- Hangs a robot's leg from its hip yaw joint.
- Datum: yaw axis, at the shimmed face of the servo's disc above; y backward.
- Disc: 28 mm; six M3 threads on a 22 mm circle, one of them at x 11; a 10 mm pilot 2 mm long; a 3 mm pin at y 11, ending 5.4 mm below datum.
- Bearing round the disc: inner ring 38.1 mm bore, 41.3 mm outside, 4.76 mm high, lower end 2.25 mm below datum.
- Clamp ring above it: six M2.5 threads on a 33.2 mm circle.
- Fixed retainer: 45 mm bore, underside 4.91 mm below datum.
- Leg's plate: upright, front face at y 35.27. At 11.5 mm below datum it has 4.5 mm holes at x -14, 0, 14 and 3 mm pin fits at x ±7.
- Thigh plates below: with the thigh raised level and the hip rolled 31° inward, one's edge comes up to 17.2 mm below datum, at x 21 or -21 by the leg, y -18 to 0.
- Two servo screws at x ±21, y 20 must come out with this part in place.
- Worst moment: 24 N m.
- 80 a year.

Three neighbours meet here at right angles, so it is milled from solid 6061 in three set-ups. The body is 12 mm thick and 54 mm wide, round in front and flat behind for the leg's plate. It starts 5.5 mm below the disc's face, 0.6 mm under the retainer. Its underside lies 17.5 mm below datum, and if flat would foul the raised thigh's plate by 0.3 mm at full inward roll. So beyond x ±18 it has a step 0.8 mm deep, which leaves 0.5 mm of room.

A 40.5 mm boss reaches up through the retainer and ends in a 38.07 mm journal, which leaves room for retaining compound. The journal's recess takes the disc. Six holes with deep counterbores serve the disc's screws, and six more the clamp ring's.

The rear face has three M4 threads and two holes for pressed pins. With 24 N m and only 6 mm from the screws to the face's edge, they pull 4 kN together, or 1.3 kN each, so the threads are 11.5 mm deep.

Two 6.4 mm holes let a key and the servo's screws through, so the bearing stays bonded when the servo is changed.

The part in build123d (millimetres):

```python
"""Hip block. The yaw servo comes off with the block left in its bearing: its screws pass the two key ways."""

import math
from collections import namedtuple
from build123d import *

Y = Vector(0, 1, 0)
Z = Vector(0, 0, 1)
ON_BASE = (Align.CENTER, Align.CENTER, Align.MIN)
ANKLE_Z = 84
SHIN = 211
THIGH = 210
KNEE_Z = ANKLE_Z + SHIN
HIP_Z = KNEE_Z + THIGH
THICK = 3.42
HIP_PLATE = 9.53
CLEARANCE = {2.5: 2.9, 3: 3.4, 4: 4.5}
PITCH = {2.5: 0.45, 3: 0.5, 4: 0.7}
LEAD_IN = 0.4
BOND = 0.03  # play for retaining compound, on the diameter
DOWEL = 3
TIGHT, EASY = -0.02, 0.03  # on a reamed hole that holds a pin, and on one that slips over a pin or pilot
SLOT_PLAY = 0.6  # where a second pin or a shoulder already places a piece, the pin's hole is a slot, this much longer than wide
Servo = namedtuple("Servo", "half flange width body nose tail ears gap gap_floor shaft hub hub_holes disc proud circle pilot thread dowel face_holes side_holes tail_holes sockets")
LARGE = Servo(half=24, flange=8, width=50, body=38, nose=21, tail=64, ears=-12, gap=16, gap_floor=15, shaft=8, hub=(17, 12), hub_holes=(-5, 5), disc=28, proud=7, circle=22, pilot=10, thread=3, dowel=DOWEL,
              face_holes=[(x, y) for y in (-20, -58) for x in (-21, 21)], side_holes=[(y, z) for z in (-20, 20) for y in (-28, -46)], tail_holes=[], sockets=[(1, -34, 7), (-1, -34, 7)])
Ring = namedtuple("Ring", "bore inner outside width")
JOINT_BEARING = Ring(38.1, 41.3, 47.625, 4.76)
JOURNAL = JOINT_BEARING.bore - BOND
JOURNAL_SHOULDER = 40.5
CLAMP_GAP, SHIM = 0.1, 0.38
CLAMP_CIRCLE = 33.2
CLAMP_ANGLES = range(30, 360, 60)
CLAMP_COUNTERBORE = (5.3, 2.7)
Housing = namedtuple("Housing", "plate seat well shoulder end")
HIP_SEAT, HIP_SHOULDER = JOINT_BEARING.width - CLAMP_GAP, LARGE.proud + SHIM - HIP_PLATE - CLAMP_GAP
HIP_HOUSING = Housing(HIP_PLATE, HIP_SEAT, 2.6, HIP_SHOULDER, HIP_SHOULDER + HIP_SEAT)
DISC_RECESS, PILOT_HOLE = LARGE.disc + 0.1, LARGE.pilot + 0.5
KEY_WAY = 6.4
HIP_FORK_IN = 28
HIP_FORK_OUT = HIP_FORK_IN + THICK
ROLL_HUB = 6  # between the hip fork and the roll disc
ROLL_SERVO_Y = HIP_FORK_OUT + ROLL_HUB + SHIM + LARGE.proud
ROLL_PLATE_Y = ROLL_SERVO_Y - HIP_PLATE
ROLL_PLATE_FOOT = -32
BLOCK_Z, BLOCK_HEIGHT, BLOCK_D = HIP_Z + 32, 12, 54
BLOCK_BOSS = 5.5  # it reaches through the bearing's retainer
BLOCK_SCREWS, BLOCK_DOWELS, BLOCK_COUNTERBORE = (-14, 0, 14), (-7, 7), (6, 8)
BLOCK_STEP = (18, 0.8)  # from this x outward the underside is cut so deep, to clear a raised thigh's plate at full inward roll
BLOCK_FACE = BLOCK_Z + BLOCK_HEIGHT + BLOCK_BOSS
Drilling = namedtuple("Drilling", "at along d depth thread thread_depth sink reamed slot", defaults=(0, 0, 0, None, None))


def clear(points, along, screw, depth, sink=0):
    return [Drilling(Vector(p), along, CLEARANCE[screw], depth, sink=sink) for p in points]


def tapped(points, along, thread, depth, blind=False):
    """Blind holes are drilled four pitches deeper than their thread."""
    return [Drilling(Vector(p), along, round(thread - PITCH[thread], 2), depth + 4 * PITCH[thread] * blind, thread, depth) for p in points]


def reamed(points, along, d, depth, blind=False):
    return [Drilling(Vector(p), along, d, depth, reamed="blind" if blind else "through") for p in points]


def level(points, z):
    return [(x, y, z) for x, y in points]


def turned_over(points):
    return [(x, -y) for x, y in points]


def slot(width, play):
    with BuildSketch() as sketch:
        SlotCenterToCenter(play, width)
    return sketch.sketch


def drill(holes):
    """Cuts a table of holes into the part that is being built."""
    for hole in holes:
        if hole.slot:
            extrude(Plane(hole.at, hole.slot, hole.along) * slot(hole.d, SLOT_PLAY), amount=hole.depth, mode=Mode.SUBTRACT)
            continue
        with Locations(Plane(hole.at, z_dir=hole.along)):
            Cylinder(hole.d / 2, hole.depth, align=ON_BASE, mode=Mode.SUBTRACT)
            if hole.thread:
                Cylinder(hole.thread / 2, hole.thread_depth, align=ON_BASE, mode=Mode.SUBTRACT)
            if hole.sink:
                Cone(hole.sink / 2, hole.d / 2, (hole.sink - hole.d) / 2, align=ON_BASE, mode=Mode.SUBTRACT)


def circle_points(d, angles=range(0, 360, 60)):
    return [(d / 2 * math.cos(math.radians(a)), d / 2 * math.sin(math.radians(a))) for a in angles]


def disc_dowels(servo):
    """One dowel clocks a link to its encoder's zero."""
    return circle_points(servo.circle, (270,))


def outline(corners):
    """A polygon with rounded corners: x, y and, where it has one, the corner's radius."""
    if sum(a[0] * b[1] - b[0] * a[1] for a, b in zip(corners, [*corners[1:], corners[0]])) < 0:
        corners = corners[::-1]
    face = Face(Wire.make_polygon([c[:2] for c in corners]))
    for x, y, *radius in corners:
        if radius and radius[0]:
            face = face.fillet_2d(radius[0], [face.vertices().sort_by_distance((x, y, 0))[0]])
    return face


def turned(profile):
    """Revolves corners (radius, z) about z."""
    revolve(Plane.XZ * outline(profile), Axis.Z)


def spigot(d, start, end):
    """Corners of a spigot with its lead-in, from its root to its end."""
    return [(d / 2, start), (d / 2, end - math.copysign(LEAD_IN, end - start)), (d / 2 - LEAD_IN, end)]


BLOCK_SCREW_Z = BLOCK_Z + BLOCK_HEIGHT / 2
ROLL_PLATE_SCREWS = [(x, y) for x, y in LARGE.face_holes if y > ROLL_PLATE_FOOT]
CLAMP_SCREWS = circle_points(CLAMP_CIRCLE, CLAMP_ANGLES)


def journal(housing, root, way=1):
    # Corners of the ring that goes round a disc and into a joint bearing, from its root; the link's face on the disc is at z = 0
    inside, shoulder, end = DISC_RECESS / 2, housing.shoulder, housing.end
    corners = [(JOURNAL_SHOULDER / 2, root), (JOURNAL_SHOULDER / 2, shoulder), *spigot(JOURNAL, shoulder, end), (inside + LEAD_IN, end), (inside, end - LEAD_IN), (inside, 0)]
    return [(r, way * z) for r, z in corners]


def clamp_holes(back):
    """For the clamp ring's screws, from the link's back face at that height through its journal."""
    points = level(CLAMP_SCREWS, back)
    return [Drilling(Vector(p), Z, *CLAMP_COUNTERBORE) for p in points] + clear(points, Z, 2.5, HIP_HOUSING.end - back)


BLOCK_MIDDLE, BLOCK_BOTTOM = BLOCK_SCREW_Z - BLOCK_FACE, BLOCK_Z - BLOCK_FACE
BLOCK_HOLES = (tapped([(x, ROLL_PLATE_Y, BLOCK_MIDDLE) for x in BLOCK_SCREWS], -Y, 4, 11.5, blind=True)
               + reamed([(x, ROLL_PLATE_Y, BLOCK_MIDDLE) for x in BLOCK_DOWELS], -Y, DOWEL + TIGHT, 8, blind=True))
BLOCK_FITS = reamed([(x, -y, BLOCK_BOTTOM) for x, y in disc_dowels(LARGE)], Z, DOWEL + EASY, -BLOCK_BOTTOM)
KEY_WAYS = turned_over(ROLL_PLATE_SCREWS)  # over a pelvis servo's front screws, when its joint stands straight


def block_outline():
    with BuildSketch() as block:
        Circle(BLOCK_D / 2)
        Rectangle(BLOCK_D, ROLL_PLATE_Y, align=(Align.CENTER, Align.MIN))
    return block.sketch


with BuildPart() as block:
    extrude(Plane.XY.offset(BLOCK_BOTTOM) * block_outline(), amount=BLOCK_HEIGHT)
    with Locations(*[(s * (BLOCK_STEP[0] + 10), 0, BLOCK_BOTTOM) for s in (-1, 1)]):
        Box(20, 100, BLOCK_STEP[1], align=ON_BASE, mode=Mode.SUBTRACT)
    turned([(0, -BLOCK_BOSS), *journal(HIP_HOUSING, -BLOCK_BOSS), (0, 0)])
    Hole(PILOT_HOLE / 2)
    with Locations(*KEY_WAYS):
        Hole(KEY_WAY / 2)
    with Locations(Plane.XY.offset(BLOCK_BOTTOM).rotated((180, 0, 0))):
        with Locations(*circle_points(LARGE.circle)):
            CounterBoreHole(CLEARANCE[3] / 2, BLOCK_COUNTERBORE[0] / 2, BLOCK_COUNTERBORE[1], -BLOCK_BOTTOM)
    drill(BLOCK_HOLES + BLOCK_FITS + clamp_holes(BLOCK_BOTTOM))

result = block.part
```
